A machine's control box stands on an upright steel pipe, 33.7 mm outside with a 3.2 mm wall, and this part joins the two. Taking the underside of the box's 3 mm floor as datum, the pipe ends 8 mm below it; the floor's front edge lies 38 mm from the pipe's axis, and a folded lip covers the top of the floor for 22 mm behind that edge. An operator may lean on the box with 200 N, 227 mm out from the axis, and 300 are needed a year.

The pipe has to be held square and the box has to come off for service, so I weld this piece to the pipe and screw it to the floor. It is turned from S235, which welds well.

A socket 44 mm outside and 34 mm inside takes 34 mm of the pipe. Above it the bore narrows to 25 mm, which leaves a shoulder for the pipe's end to land on. The flange is 76 mm across and 5 mm thick, and just reaches the floor's front edge.

Four 6.6 mm holes for M6 lie on a 60 mm circle. Evenly spaced on the diagonals, the front nuts would land on the folded lip. I place the holes 20° either side of the box's long axis, 10 mm in front of and behind the pipe's centre, where the nuts clear it by 0.7 mm with a flat toward it. A corner would touch, so each nut is held that way while its screw is tightened. Leaning gives 45 N m, or about 340 N on each of the two far screws, which is little for M6.

The part in OpenSCAD (millimetres):

```openscad
// Console flange.

$fn = 96;

flange_d = 76;
flange_t = 5;
tube_d = 44;
height = 42;
chamfer = 0.5;

bore_d = 25;
socket_d = 34;
socket_depth = height - 8;
screw_d = 6.6;

eps = 0.01;

function polar(radius, angle, centre = [0, 0]) =
    centre + radius * [cos(angle), sin(angle)];

FLANGE_SCREWS = [for (a = [20, 160, 200, 340]) polar(30, a)];

module body() {
    rotate_extrude()
        polygon([
            [0, -height],
            [tube_d / 2 - chamfer, -height],
            [tube_d / 2, -height + chamfer],
            [tube_d / 2, -flange_t],
            [flange_d / 2, -flange_t],
            [flange_d / 2, -chamfer],
            [flange_d / 2 - chamfer, 0],
            [0, 0]
        ]);
}

module flange() {
    difference() {
        body();

        translate([0, 0, -height - eps])
            cylinder(d = bore_d, h = height + 2 * eps);

        translate([0, 0, -height - eps])
            cylinder(d = socket_d, h = socket_depth + eps);

        for (p = FLANGE_SCREWS)
            translate([p.x, p.y, -flange_t - eps])
                cylinder(d = screw_d, h = flange_t + 2 * eps);
    }
}

flange();
```
